M10 bolts stick out 25 mm from the side of a robot's box, in pairs 33 mm apart. Brush heads hang on them by 5 mm steel brackets with 10.3 mm slots. The part holds one bolt fast in the wall and gives the bracket a seat.

Distances from the wall's outer face:

- shim rings, 22 mm across and nominally 1.2 thick (0.2 to 2.2), lie on the wall under the part;
- the bracket's inner face is at 8.4, and should have 0.2 play before its nut is tightened.

The bracket comes on sideways, across the bolt, and may arrive 1.5 mm too close to the wall. It must find its own way up.

Once clamped, friction at one bolt of the pair must hold 191 N sideways.

A fitter must be able to tighten the part from outside. Rain and wash water. 1,600 a year.

It is a nut with a precise height and a coned top. The height is 8.4 - 1.2 - 0.2 = 7 mm, faced after parting off. That gives the M10 thread nearly five turns.

Hexagon bar of 22 mm saves milling flats: a lathe cones, taps and parts it, and a spanner fits as it is. It matches the shims' width. Across corners it is 25.4 mm, so two neighbours on bolts 33 mm apart still turn freely.

The seat is a 16 mm face. From there a cone falls away at 30 degrees and is 1.7 mm lower at the flats. A bracket that arrives 1.5 mm too close meets the cone, not a square edge, and rides up.

At a friction of 0.15, 191 N need a pull of 1.3 kN. The bracket's slot leaves about 48 mm² of the face in contact, so the pressure is about 26 MPa. The material is 303, which cuts well and stands the wet.

The model, in FreeCAD:

```python
"""Stud collar. z = 0 is its underside, on the shims, nominally 1.2 mm out from the wall's outer face; z points away from the wall."""

import math
import FreeCAD as App
import Part
from FreeCAD import Vector


def polar(r, degrees, about=(0, 0)):
    return about[0] + r * math.cos(math.radians(degrees)), about[1] + r * math.sin(math.radians(degrees))


COLLAR_FLATS = 22
COLLAR_H = 7
COLLAR_FACE = 16
COLLAR_LEAD = 30


def hexagon(flats, z=0):
    corner_radius = flats / 2 / math.cos(math.radians(30))
    corners = [Vector(*polar(corner_radius, 60 * i), z) for i in range(6)]
    return Part.Face(Part.makePolygon(corners + corners[:1]))


COLLAR_CONE = [polar(6, -COLLAR_LEAD, (COLLAR_FACE / 2, COLLAR_H)), (COLLAR_FACE / 2, COLLAR_H)]

(cone_r, cone_z), (face_r, face_z) = COLLAR_CONE
envelope = Part.makeCylinder(cone_r, cone_z).fuse(
    Part.makeCone(cone_r, face_r, face_z - cone_z, Vector(0, 0, cone_z))
)

part = hexagon(COLLAR_FLATS).extrude(Vector(0, 0, COLLAR_H))
part = part.common(envelope)
part = part.cut(Part.makeCylinder(5, COLLAR_H + 2, Vector(0, 0, -1)))

result = part.removeSplitter()
Part.show(result)
```
